At the far end of a press gripper, suction cups hang from two parallel level rods, each 20 mm in diameter and 60 apart. This part rides on both rods and holds one upright 18 mm cup stem midway between them. Two per gripper make 200 a year. It must slide along the rods for a new panel and then lock; so must the stem in height. The stem's elbow sits 15 above the rods' axes. Its cup meets the panel 113 below them, carries 98 N in a fast lift, and is pushed with 83 N at right angles to the rods when the gantry brakes. Expect oil on everything.

Braking gives 83 x 0.113 = 9.4 N m across the rods. Because the part spans both, they take it as a pair of forces, 9.4 / 0.06 = 157 N each, and no friction grip against turning is needed. Plain set screws therefore do the locking, without slits.

It is a block of 6061-T6, 98 x 36 x 30, milled and then reamed. The rod bores are 20.05 and the stem's is 18.05, which allows sliding by hand. The 30 height puts the top where the stem's elbow expects it. Between stem and rod remains 11 of metal, and 9 outside each rod for an M6 thread. A third M6, from the long side, locks the stem, again through 9. The 36 length along the rods keeps the block square on them.

The part in CadQuery (millimetres):

```python
"""Bridge. Rides on both far rods, with a stem between them."""

import cadquery as cq

LEAD = 0.5  # lead-in chamfer

ROD = 20
RODS_X = (945, 1245, 1305)
BRIDGE_X = sum(RODS_X[1:]) / 2
BRIDGE = (98, 36, 30)
STEM = 18

ROD_BORE, STEM_BORE = ROD + 0.05, STEM + 0.05

long, wide, high = BRIDGE
bridge = (
    cq.Workplane("XY")
    .box(long, wide, high)
    .edges("|Z")
    .fillet(4)
    .faces("<Y")
    .workplane(origin=(0, 0, 0))
    .pushPoints([(x - BRIDGE_X, 0) for x in RODS_X[1:]])
    .cskHole(ROD_BORE, ROD_BORE + 2 * LEAD, 90)
    .faces(">Z")
    .workplane(origin=(0, 0, 0))
    .cskHole(STEM_BORE, STEM_BORE + 2 * LEAD, 90)
)
for side in ("<X", ">X", "<Y"):
    bridge = bridge.faces(side).workplane(origin=(0, 0, 0)).hole(6, 14)

result = bridge
```
